- The fixed slideway of a vibration table. A plate, 762 mm wide, slides along y on 0.1 mm of oil, loaded with up to 8.9 kN, its own weight included.
- Datum: middle of the slide face. Supports lie 127 mm below it: 80 mm discs at x = ±300 (y = -300, 0, 300) and at x = 0 (y = -160, 10, 180).
- The tray round it is 790 mm square inside.
- A steel guide rail, 157.8 × 39.6 mm, lies along x = 0 below the slide face, held by M16 screws into the three middle supports.
- A key, 22 × 14 × 90 mm, lies across at y = 95, half in each part.
- Guide blocks 140 × 88 mm hang 73 mm below the slide face at y = 296 and -276, and move ±21 mm.
- Buffers 20 mm thick stand at their inner ends, from y = 216 and -196 outward. They need backing.
- 25 a year.

A 0.1 mm film needs a face that is flat and stays flat. Granite laps well, holds its shape and doesn't rust where the oil is wiped off. The slab is 762 mm square, as wide as the plate, and leaves 14 mm to the tray.

A recess 158 mm wide and 40 mm deep runs the full length. With 0.2 mm of play it aligns the rail, whose top ends 0.4 mm below the slide face.

Two wells, 152 mm long and 76 mm deep, give the guide blocks 3 mm below and 9 mm at each side. Their inner walls stand 0.5 mm behind the buffers and back them. The corners have 10 mm radii for the diamond tool and against cracking. Only 13.5 mm of stone is left beyond one well, a spot to protect in handling.

Threads in stone would break out, so the screws pass through 20 mm holes. The 7 mm deep key slot takes end blows. A 1.5 mm chamfer protects the outer upper edges. The recess's two upper edges have the same chamfer, because sharp ones could shed chips into the 0.1 mm film.

The part in build123d (millimetres):

```python
"""Granite. The origin is the middle of the underside; the slide face, the brief's datum, is at z = 127."""

from build123d import *

UP = (Align.CENTER, Align.CENTER, Align.MIN)
SIGNS = (1, -1)
STONE, STONE_T, STONE_EDGE = 762, 127, 1.5
RECESS_W, RECESS_H = 158, 40
WELL_L, WELL_H, WELL_R, WELL_PLAY = 152, 76, 10, 0.5  # the bearings run in wells, whose inner walls back the buffers
RAIL_BOLTS, STONE_HOLE = (-170, 0, 170), 20
KEY_W, KEY_H, KEY_L, KEY_Y, KEY_PLAY = 22, 14, 90, 95, 0.2  # DIN 6885 A; passes a stop's blow to the stone
SADDLE_L = 88
FREE_RUN = 16
TRAVEL = 21
BUFFER_T = 20
NECK_L = BUFFER_T + FREE_RUN + SADDLE_L + TRAVEL
PLATE_Y = 10
GUIDE_Y = 286
BOSSES = [(0, PLATE_Y + y) for y in RAIL_BOLTS]
NECKS = [(0, PLATE_Y + s * (GUIDE_Y + SADDLE_L / 2 + TRAVEL - NECK_L / 2)) for s in SIGNS]
WELLS = [(0, y + s * ((WELL_L - NECK_L) / 2 - WELL_PLAY)) for s, (_, y) in zip(SIGNS, NECKS)]

with BuildPart() as granite:
    Box(STONE, STONE, STONE_T, align=UP)
    with BuildSketch(Plane.XY.offset(STONE_T)):
        Rectangle(RECESS_W, STONE)
    extrude(amount=-RECESS_H, mode=Mode.SUBTRACT)
    chamfer(granite.edges().group_by(Axis.Z)[-1], STONE_EDGE)  # after the recess, to take in its edges
    with BuildSketch(Plane.XY.offset(STONE_T)), Locations(WELLS):
        RectangleRounded(RECESS_W, WELL_L, WELL_R)
    extrude(amount=-WELL_H, mode=Mode.SUBTRACT)
    with BuildSketch(Plane.XY.offset(STONE_T - RECESS_H)), Locations((0, KEY_Y)):
        SlotOverall(KEY_L + KEY_PLAY, KEY_W + KEY_PLAY)
    extrude(amount=-KEY_H / 2, mode=Mode.SUBTRACT)
    with Locations(BOSSES):
        Hole(STONE_HOLE / 2)

result = granite.part
```
